This is the long fore-and-aft member on the right of a contest robot's open frame; the tower stands on it. Measure from the rear face of the rear tie, and from the top of the cross rails.

- Two cross rails, 13 mm wide, pass below, centred at 90.5 and 190.5 mm.
- Two tower posts, 13 mm wide, lap its right face, centred at 103.5 and 177.5 mm. That face is 53 mm right of the robot's centreline, and 6.5 mm right of the line of the holes in the rails and ties.
- Two ties, 10 mm wide, lie on top, centred at 5 and 211 mm. Their underside is 13 mm above the cross rails.

All these have a blind 4 mm hole, 6.3 mm deep, in the middle of the lap. When the robot is lifted by its tower the posts pull up with 17 N together. A knock at the top puts up to 18 N on each post, one up and one down. Nothing is in the way up to 280 mm. One piece for this year's robot.

The gap between cross rails and ties sets the height at 13 mm, and a square 13 mm pine batten gives every neighbour a full lap. It is crosscut to 255 mm, starts flush with the rear tie and runs on 39 mm beyond the front one.

The posts stand only 13 mm from the rails, so bending is small. The knock gives 18 × 74 / 100 = 13 N at each rail, and 13 × 13 = 170 N mm at a post, under 1 MPa even through a dowel hole.

Six blind 4 mm holes, 6.3 mm deep, take half a 12 mm dowel each: two from below, two from the right, two from above. Rail and post holes are 13 mm apart along the batten, so 9 mm of wood stays between them. A drilling jig sets all six, because they decide whether the tower stands square.

The model, in CadQuery:

```python
"""Right runner. X points right, Y forward, Z up.

The origin is the batten's middle: 127.5 mm ahead of the rear tie's rear face and 6.5 mm above the cross rails.
RUNNER_REAR, RUNNER_Y and the three lists of YS are measured from the wheel axle, 28 mm ahead of that rear face.
"""

import math
import cadquery as cq

BATTEN, STRIP = 13, 10  # planed pine
DOWEL_D = 4
DOWEL_L = 12
POINT = 118  # drill point
CROSS_YS = (62.5, 162.5)
RUNNER_REAR = -28
RUNNER_L = 255
RUNNER_Y = RUNNER_REAR + RUNNER_L / 2
TOWER_YS = (CROSS_YS[0] + BATTEN, CROSS_YS[1] - BATTEN)
TIE_YS = (RUNNER_REAR + STRIP / 2, 183)
UP = (0, 0, 1)
DOWN = (0, 0, -1)
RIGHT = (1, 0, 0)


def dowel_holes(face, ys):
    """Blind holes, with the drill's point, along the middle of a long face."""
    depth = DOWEL_L / 2 + 0.3
    point = DOWEL_D / 2 / math.tan(math.radians(POINT / 2))
    drill = (
        cq.Workplane("XZ")
        .polyline([(0, 0), (DOWEL_D / 2, 0), (DOWEL_D / 2, -depth), (0, -depth - point)])
        .close()
        .revolve(360, (0, 0), (0, 1))
        .val()
    )
    middle = tuple(f * BATTEN / 2 for f in face)
    return (
        cq.Workplane(cq.Plane(origin=middle, xDir=(0, 1, 0), normal=face))
        .pushPoints([(y - RUNNER_Y, 0) for y in ys])
        .eachpoint(lambda loc: drill.moved(loc), useLocalCoordinates=True)
    )


result = (
    cq.Workplane("XY")
    .box(BATTEN, RUNNER_L, BATTEN)
    .cut(dowel_holes(DOWN, CROSS_YS))
    .cut(dowel_holes(RIGHT, TOWER_YS))
    .cut(dowel_holes(UP, TIE_YS))
)
```
